A wheelchair ramp leads up to a treadmill and must come off quickly. One upright rib under each side carries its sheet and ties it to the treadmill. Lengths run back from the rear end of the treadmill frame.

- The aluminium ramp sheet's underside is 236 mm above the floor up to 25 mm, then falls 1 in 12; the sheet ends at 2,851 mm. The rib is welded under it.
- The rib lies against the outer face of the frame, which has an M6 thread 15 mm ahead of its end, 140 mm high.
- Other covers end 30 mm ahead of the frame's end.
- The floor supports the rib over its length.
- A wheel may press with 800 N anywhere.
- Light enough to be carried off with the ramp by two people.
- 48 a year.

The floor carries the rib, so it never bends as a whole; it only has to hold the sheet up. A 5 mm plate of aluminium 5052, laser-cut, does that, welds to an aluminium ramp and keeps it light.

The plate is 2,787 mm long. It starts 26 mm ahead of the frame's end, so that it overlaps the frame for the single M6 screw, in a 6.6 mm hole. It tapers from 236 to 8 mm and stops 90 mm short of the ramp's toe, where there is no height left for it.

Five windows, 330 mm long, take out weight. They leave 26 mm of material above and below and posts of 30 mm between. A wheel in the middle of a window bends the upper strip with 800 × 330 / 8 = 33 N m, about 59 MPa even without help from the ramp sheet.

CAD program (FreeCAD, mm):

```python
"""Ramp side. x runs back, with the rear end of the treadmill frame at x = 860; y is the height above the floor."""

import math

import FreeCAD as App
import Part
from FreeCAD import Vector

CLEAR = {3: 3.4, 4: 4.5, 5: 5.5, 6: 6.6, 8: 9, 10: 11, 12: 13.5}


def outline(*corners):
    """A face through corners (u, v) or (u, v, corner radius)."""
    points = [Vector(c[0], c[1], 0) for c in corners]
    starts, ends, arcs = [], [], []
    for i, corner in enumerate(corners):
        point = points[i]
        if len(corner) > 2 and corner[2]:
            radius = corner[2]
            back = (points[i - 1] - point).normalize()
            ahead = (points[(i + 1) % len(points)] - point).normalize()
            half = back.getAngle(ahead) / 2
            setback = radius / math.tan(half)
            start, end = point + back * setback, point + ahead * setback
            middle = point + (back + ahead).normalize() * (radius / math.sin(half) - radius)
            arcs.append(Part.Arc(start, middle, end).toShape())
        else:
            start = end = point
            arcs.append(None)
        starts.append(start)
        ends.append(end)
    edges = []
    for i, arc in enumerate(arcs):
        if arc:
            edges.append(arc)
        edges.append(Part.LineSegment(ends[i], starts[(i + 1) % len(starts)]).toShape())
    return Part.Face(Part.Wire(edges))


BASE_TOP = 100
SIDE_SECTION = (50, 80, 4)
SIDE_TOP = BASE_TOP + SIDE_SECTION[1]
ROLLER_D = 90
AXLE_D = 25
ROLLER_Z = SIDE_TOP + AXLE_D / 2
BELT_T = 2.5
RAMP_SCREW_Y = 845
SIDE_SCREW_Z = 140
RAMP_T = 4
BELT_TOP = ROLLER_Z + ROLLER_D / 2 + BELT_T
RAMP_RUN = 12
RAMP_KNEE = 885
RAMP_TOE_Z = 2.5
RAMP_TOE = RAMP_KNEE + RAMP_RUN * (BELT_TOP - RAMP_T / 2 - RAMP_TOE_Z)
RAMP = [(RAMP_SCREW_Y - 11, BELT_TOP - RAMP_T / 2), (RAMP_KNEE, BELT_TOP - RAMP_T / 2), (RAMP_TOE, RAMP_TOE_Z)]
RIB_WINDOWS, RIB_WINDOW, RIB_CHORD = range(905, 2400, 360), 330, 26


def under_ramp(y):
    return BELT_TOP - RAMP_T - max(y - RAMP_KNEE, 0) / RAMP_RUN


def ramp_rib(front):
    end = RAMP_TOE - 90
    rib = outline((front, 0, 5), (end, 0), *[(y, under_ramp(y)) for y in (end, RAMP_KNEE, front)]).extrude(Vector(0, 0, 5))
    cuts = []
    for near in RIB_WINDOWS:
        far = near + RIB_WINDOW
        window = outline((near, RIB_CHORD, 12), (far, RIB_CHORD, 12), *[(y, under_ramp(y) - RIB_CHORD, 12) for y in (far, near)])
        cuts.append(window.extrude(Vector(0, 0, 5)))
    cuts.append(Part.makeCylinder(CLEAR[6] / 2, 5, Vector(RAMP_SCREW_Y, SIDE_SCREW_Z, 0)))
    return rib.cut(cuts)


def make_ramp_side():
    return ramp_rib(RAMP[0][0])


result = make_ramp_side()
Part.show(result)
```
